- Covers the encoder board at the back of a servo motor, against dust and knocks.
- Datum: the motor's rear face and its axis.
- Motor: a round recess 76 in diameter, and four M4 threads, 11 deep, on an 86 circle.
- Board: 68 in diameter, between 7 and 8.6 behind the datum. Allow 12 more for the pin header on its rear.
- It comes off only when the sensor has to be programmed.
- No load beyond a knock. The board runs hot, about 107 °C by estimate, in air of up to 40 °C.
- Thirty are needed each year.

A round cup over a round board is lathe work. It is turned from 6061, which stands the heat, with the four holes drilled in a jig, and anodised black.

The bore is 70, so the board has 1 mm all round. It runs 25 mm deep from the datum, which leaves 16 behind the board for the 12 mm header. The end is 4 thick and the wall 3.

A spigot of 75.9 x 2 centres the cap in the recess. The flange is 98 in diameter and 11 thick. With M4 x 20 screws, 9 mm reaches the motor's threads. The body behind the flange is 76, which leaves the 7 mm screw heads 1.5 mm free on the 86 circle.

The model, in FreeCAD:

```python
"""Encoder cap."""

import math
import FreeCAD as App
import Part
from FreeCAD import Vector

CLEARANCE = {3: 3.4, 4: 4.5, 5: 5.5, 6: 6.6, 8: 9, 10: 11, 12: 13.5, 16: 18, 20: 22}
LEAD_IN = 0.5
SLIP = 0.1  # off a spigot, H8/f7
CAP_L = 29
NECK_CHAMFER = 2
ENCODER_ROOM_D = 76
CAP_D = 76
CAP_FLANGE_D = 98
CAP_FLANGE = 11
CAP_BORE = 70
CAP_END = 4
CAP_SPIGOT = 2
CAP_CIRCLE = 86


def ring_of(diameter, count, start=0):
    return [(diameter / 2 * math.cos(a), diameter / 2 * math.sin(a)) for a in (math.radians(start + 360 * k / count) for k in range(count))]


CAP_SCREWS = ring_of(CAP_CIRCLE, 4, 45)


def chamfered(corners):
    """The (diameter, z) points of a round outline, with its chamfers."""
    points = []
    for k, (d, z, *size) in enumerate(corners):
        for other in (corners[k - 1], corners[(k + 1) % len(corners)]) if size else ():
            share = size[0] / math.hypot((other[0] - d) / 2, other[1] - z)
            points.append((d + (other[0] - d) * share, z + (other[1] - z) * share))
        points += [] if size else [(d, z)]
    return points


def half_section(corners):
    points = [Vector(d / 2, 0, z) for d, z in chamfered(corners)]
    return Part.Face(Part.makePolygon(points + points[:1]))


def on_top(points, z):
    return [Vector(x, y, z) for x, y in points]


def holes(places, d, depth):
    return [Part.makeCylinder(d / 2, depth, p - Vector(0, 0, depth)) for p in places]


ENCODER_CAP = [(CAP_BORE, -CAP_SPIGOT, LEAD_IN), (ENCODER_ROOM_D - SLIP, -CAP_SPIGOT, LEAD_IN), (ENCODER_ROOM_D - SLIP, 0), (CAP_FLANGE_D, 0, LEAD_IN), (CAP_FLANGE_D, CAP_FLANGE, 1),
               (CAP_D, CAP_FLANGE), (CAP_D, CAP_L, NECK_CHAMFER), (0, CAP_L), (0, CAP_L - CAP_END), (CAP_BORE, CAP_L - CAP_END)]

cap = half_section(ENCODER_CAP).revolve(Vector(0, 0, 0), Vector(0, 0, 1), 360)
cap = cap.cut(holes(on_top(CAP_SCREWS, CAP_FLANGE), CLEARANCE[4], CAP_FLANGE))

result = cap
Part.show(result)
```
